Under each of a drone's four motors, a pad of two plates grips the end of a 12 mm square tube. This job is the lower plate; we need 400 a year.

Put the datum on the motor axis, with x pointing away from the tube. The tube ends at x = -15. M3 bolts pass through both plates and the tube at x = -19 and -38. Two more join the plates beyond the tube, at (8.9, ±15.3), over spacers 5 mm in diameter and 12 mm high.

The motor is fixed to the upper plate by four screws with 5.7 mm heads, at (±9.5, 0) and (0, ±8). A hex key must reach them from below with this plate in place. The motor lifts with 6 N and twists the pad with 0.115 N m; both plates share this. Each bolt clamps with 250 N.

The loads are small, so I want a light, tough plate that is cheap to cut: 2.5 mm polycarbonate, routed.

Access fixes the middle. The outermost screw heads reach 9.5 + 2.85 = 12.35 mm from the axis, and a 26 mm opening clears them all. What remains is a ring 42 mm across and 8 mm wide, which takes the two outer bolts at 17.7 mm radius. That leaves 3.1 mm of plastic between their holes and the opening, and 1.7 mm outside.

A tongue as wide as the tube runs back to 42.8 mm, 4.8 mm past the last bolt. It joins the ring in 19 mm radii, which avoid a sharp corner where the pad bends against the tube.

The model, in build123d:

```python
"""Lower motor plate."""

import math
from build123d import *

TUBE = 12
PLATE = 2.5
OUTER_CORNER = 0.5
M3_HOLE = 3.2
BOLT_PITCH = 19
END_MARGIN = 4.8  # from the last bolt to the end of the tongue
PAD_R, PAD_BLEND = 21, 19
PAD_BOLTS = [(-BOLT_PITCH, 0), (-2 * BOLT_PITCH, 0)]
RIM_BOLT_R, RIM_BOLT_ANGLE = 17.7, 60
TONGUE = 2 * BOLT_PITCH + END_MARGIN
KEY_OPENING = 26  # in the lower plate, for the motor screws


def turned(point, angle):
    """A point of the plan, turned about the origin."""
    c, s = math.cos(math.radians(angle)), math.sin(math.radians(angle))
    return point[0] * c - point[1] * s, point[0] * s + point[1] * c


RIM_BOLTS = [turned((RIM_BOLT_R, 0), way * RIM_BOLT_ANGLE) for way in (1, -1)]


def motor_pad():
    with BuildSketch() as sketch:
        Circle(PAD_R)
        Rectangle(TONGUE, TUBE, align=(Align.MAX, Align.CENTER))
        fillet(sketch.vertices().group_by(Axis.X)[1], PAD_BLEND)
        fillet(sketch.vertices().group_by(Axis.X)[0], OUTER_CORNER)
        with Locations(*PAD_BOLTS, *RIM_BOLTS):
            Circle(M3_HOLE / 2, mode=Mode.SUBTRACT)
    return sketch.sketch


with BuildPart() as part:
    extrude(motor_pad(), PLATE)
    Hole(KEY_OPENING / 2)

result = part.part
```
